The silencer of an outdoor diesel generator is a lying drum of 2 mm steel, 396 mm inside, and both its ends must be shut gas-tight; at two a set we need 800 parts a year. The rolled shell is drawn tight round the part before its long seam is welded, and a plug of basalt wool, which the part must keep in place, begins 7 mm in from the shell's edge. Exhaust gas at up to 0.07 bar reaches the part through the wool, the drum warms by some 400 K, and rain can fall on it through the slotted roof above.

Gas pressure is the only real load: 0.007 x π/4 x 396² = 860 N, spread over the whole face. A flat disc is enough for that. Taken as merely supported at its rim, a 2 mm disc sees at most 1.24 x 0.007 x 198² / 2² = 85 MPa in the middle, against a yield point of 235 MPa cold and roughly half that at the drum's heat, so the disc holds hot as well, and the wool keeps the hottest gas off it. A dished end would need a forming tool and is not required.

The disc is cut from mild steel sheet, which welds to a shell of the same thickness. It is painted together with the silencer.

Its diameter is 395.6 mm, 0.4 mm less than the shell's bore, so that the disc does not hold the seam open when the shell is drawn shut. With its inner face against the wool, its outer face lies 5 mm inside the shell's edge, and the weld round the rim fits in that corner.

The model, in build123d:

```python
"""Silencer end. The shell is drawn tight round its ends and baffles before its seam is welded.

The drum's axis is y; y = 0 is the middle of the disc's thickness, 6 mm in from the shell's edge.
"""

import math
from build123d import *

CUT = Mode.SUBTRACT
T = 2
SILENCER_D = 400


def spot(axis, u, v, w):
    """The point at w along an axis; u and v are the other two of x, y, z in their order."""
    return Vector({"X": (w, u, v), "Y": (u, w, v), "Z": (u, v, w)}[axis])


def across(axis, w):
    return {"X": Plane.YZ.offset(w), "Y": Plane.XZ.offset(-w), "Z": Plane.XY.offset(w)}[axis]


def at_angles(radius, angles):
    return [(radius * math.cos(math.radians(a)), radius * math.sin(math.radians(a))) for a in angles]


def around(circle, count, start=0):
    return at_angles(circle / 2, [start + 360 * k / count for k in range(count)])


def discs(d, places=((0, 0),)):
    return [Face(Wire.make_circle(d / 2, Plane((u, v, 0)))) for u, v in places]


def pad(sketches, axis, start, end, mode=Mode.ADD, at=Location()):
    """Extrudes sketches along an axis."""
    sketches = sketches if isinstance(sketches, list) else [sketches]
    place = at * across(axis, start).location
    way = (at * Pos(spot(axis, 0, 0, end - start))).position - at.position
    add([Solid.extrude(place * s, way) for s in sketches], mode=mode)


def ring(d, bore, axis, start, end, at=(0, 0), mode=Mode.ADD):
    outer = discs(d, [at])[0]
    pad(outer - discs(bore, [at])[0] if bore else outer, axis, start, end, mode)


perforated = False

with BuildPart() as wall:
    ring(SILENCER_D - 2 * T - 0.4, 0, "Y", -T / 2, T / 2)
    if perforated:
        pad(discs(25, around(300, 20) + around(220, 14)), "Y", -T, T, CUT)

result = wall.part
```
